In the strongest joints of a robot arm, three steel planets roll inside a toothed ring that stands still. Design that ring. Datum: the joint's axis.
- Planets: 20 teeth, module 0.8, 20°, shift +0.5, tip radius 9.1, on a 13.5 mm orbit, from z = −0.8 on. The ring needs 51 teeth.
- Housing: a seat at z = 5 and a Ø53 chamber beyond it. Behind the seat its room is 54 × 59 mm (x × y), less a post in each corner, from x = ±21.7 and y = ±21.7 outward: 43.4 mm stay clear between them.
- Four M3 screws at (±16, ±25.5) pass through into the housing. Round each, a Ø4.5 spring pin reaches 5 mm back from the seat.
- Motor plate: bears at z = −5, centred by a Ø46.4 rim 1.2 mm high; its screws are the same four.
- A turning ring starts at z = 9.4.
- Reaction torque 14 N m, reversing, with little backlash.
- Thirty a year.

Each planet pushes with 14 / (3 × 0.0204) = 229 N on 9.4 mm of module 0.8 tooth, which comes to nearly 80 MPa. That rules out nylon. 7075 bears it at a third of steel's weight, and anodising hardens the flanks.

The ring is milled from plate and its teeth are broached. The broach needs a clear way, so the teeth end in the open at the front and in a Ø46.6 recess at the back, just wider than their Ø45.6 roots. The same recess centres the motor plate.

The front is a Ø52.7 disc that enters the chamber and ends at z = 8.6, 0.8 mm short of the turning ring. Outside the roots 3.55 mm of metal remains. Two ears hold the four screws. The spring pins take the torque without play, 14 / (4 × 0.030) = 117 N each, so the screws only clamp.

CAD program (build123d, mm):

```python
"""Slow fixed ring."""

import functools
import math
from collections import namedtuple
from build123d import *

PUSH = 0.2
LEAD_IN = 0.6
M3_CLEAR = 3.4
RING_SEAT = 5
RING_SCREW = (16, 25.5)
SLEEVE = (4.5, 10, 0.5)
PRESSURE_ANGLE = 20
PLANETS = 3
ORBIT = 13.5
CUT_THIN = 0.04
Gears = namedtuple("Gears", "kind module planet fixed shift sun_tip planet_tip fixed_tip output_tip ring_thin room sleeve efficiency")
SLOW = Gears("Slow", 0.8, 20, 51, 0.5, 5.8, 9.1, 21.2, 21.1, CUT_THIN, 19, 5, 0.7)
PLATE_FRONT = -5
PLATE_RIM = 46.4
RING_D, RING_EARS, RING_CLIP, RING_FRONT, RING_FILLET, RING_RECESS = 52.7, (42.6, 58.2), 67.6, 8.6, 8, -1.3
UP = (Align.CENTER, Align.CENTER, Align.MIN)
CUT = Mode.SUBTRACT


def prism(outline, start, end, plane=Plane.XY, mode=Mode.ADD, taper=0):
    way = plane.z_dir * math.copysign(1, end - start)
    extrude(plane.offset(start) * outline, amount=abs(end - start), dir=way, taper=taper, mode=mode)


def rounds(d, start, end, spots=((0, 0),), plane=Plane.XY, mode=Mode.ADD):
    with Locations(*[plane.offset(min(start, end)).location * Pos(*spot) for spot in spots]):
        Cylinder(d / 2, abs(end - start), align=UP, mode=mode)


def holes(d, start, end, spots=((0, 0),), plane=Plane.XY):
    rounds(d, start, end, spots, plane, CUT)


def corners(x, y):
    return [(x, y), (-x, y), (-x, -y), (x, -y)]


def involute(angle):
    return math.tan(angle) - angle


@functools.cache
def gear_outline(module, teeth, shift, thin, inner, outer, angle=PRESSURE_ANGLE):
    """Involute teeth between two radii, one of them on +x."""
    pitch, angle = module * teeth / 2, math.radians(angle)
    base, thickness = pitch * math.cos(angle), module * (math.pi / 2 + 2 * shift * math.tan(angle)) - thin
    half = lambda r: thickness / 2 / pitch + involute(angle) - involute(math.acos(min(base / r, 1)))
    at = lambda r, a: (r * math.cos(a), r * math.sin(a))
    foot, step = max(inner, base), 2 * math.pi / teeth
    flank = (foot, (foot + outer) / 2, outer)
    with BuildSketch() as outline:
        with BuildLine():
            for a in (k * step for k in range(teeth)):
                for side in (-1, 1):
                    ThreePointArc(*[at(r, a + side * half(r)) for r in flank])
                    if foot > inner:
                        Line(at(inner, a + side * half(foot)), at(foot, a + side * half(foot)))
                Line(at(outer, a - half(outer)), at(outer, a + half(outer)))
                Line(at(inner, a + half(foot)), at(inner, a + step - half(foot)))
        make_face()
    return outline.sketch


def mesh_shift(gears, teeth):
    """The profile shift that a mesh needs at the planets' orbit; teeth: the two wheels' sum, or with a ring their difference."""
    angle = math.radians(PRESSURE_ANGLE)
    working = math.acos(gears.module * teeth / 2 * math.cos(angle) / ORBIT)
    return (involute(working) - involute(angle)) * teeth / 2 / math.tan(angle)


def ring_room(gears, output=False):
    """The room inside the fixed or the output ring, with a gap on +x."""
    teeth, tip = (gears.fixed + PLANETS, gears.output_tip) if output else (gears.fixed, gears.fixed_tip)
    shift, root = mesh_shift(gears, teeth - gears.planet) + gears.shift, ORBIT + gears.planet_tip + gears.module / 4
    return gear_outline(gears.module, teeth, shift, -gears.ring_thin, tip, root)


def sleeves_of(gears):
    return RING_SCREWS if gears == SLOW else RING_SCREWS[::2]


RING_SCREWS = corners(*RING_SCREW)


def ring_outline():
    """A disc with two ears for the four screws."""
    with BuildSketch() as outline:
        Rectangle(*RING_EARS)
        Circle(RING_CLIP / 2, mode=Mode.INTERSECT)
        Circle(RING_D / 2)
        fillet(outline.vertices().filter_by(lambda v: abs(abs(v.X) - RING_EARS[0] / 2) < 0.01 and abs(v.Y) < RING_SCREW[1] - 5), RING_FILLET)
    return outline.sketch


gears = SLOW

with BuildPart() as ring:
    rounds(RING_D, PLATE_FRONT, RING_FRONT)
    chamfer(ring.edges().group_by(Axis.Z)[-1], LEAD_IN)
    prism(ring_outline(), PLATE_FRONT, RING_SEAT)
    holes(PLATE_RIM + PUSH, PLATE_FRONT, RING_RECESS)
    prism(ring_room(gears), PLATE_FRONT, RING_FRONT, mode=CUT)
    holes(M3_CLEAR, PLATE_FRONT, RING_SEAT, RING_SCREWS)
    holes(SLEEVE[0], RING_SEAT - gears.sleeve, RING_SEAT, sleeves_of(gears))

result = ring.part
```
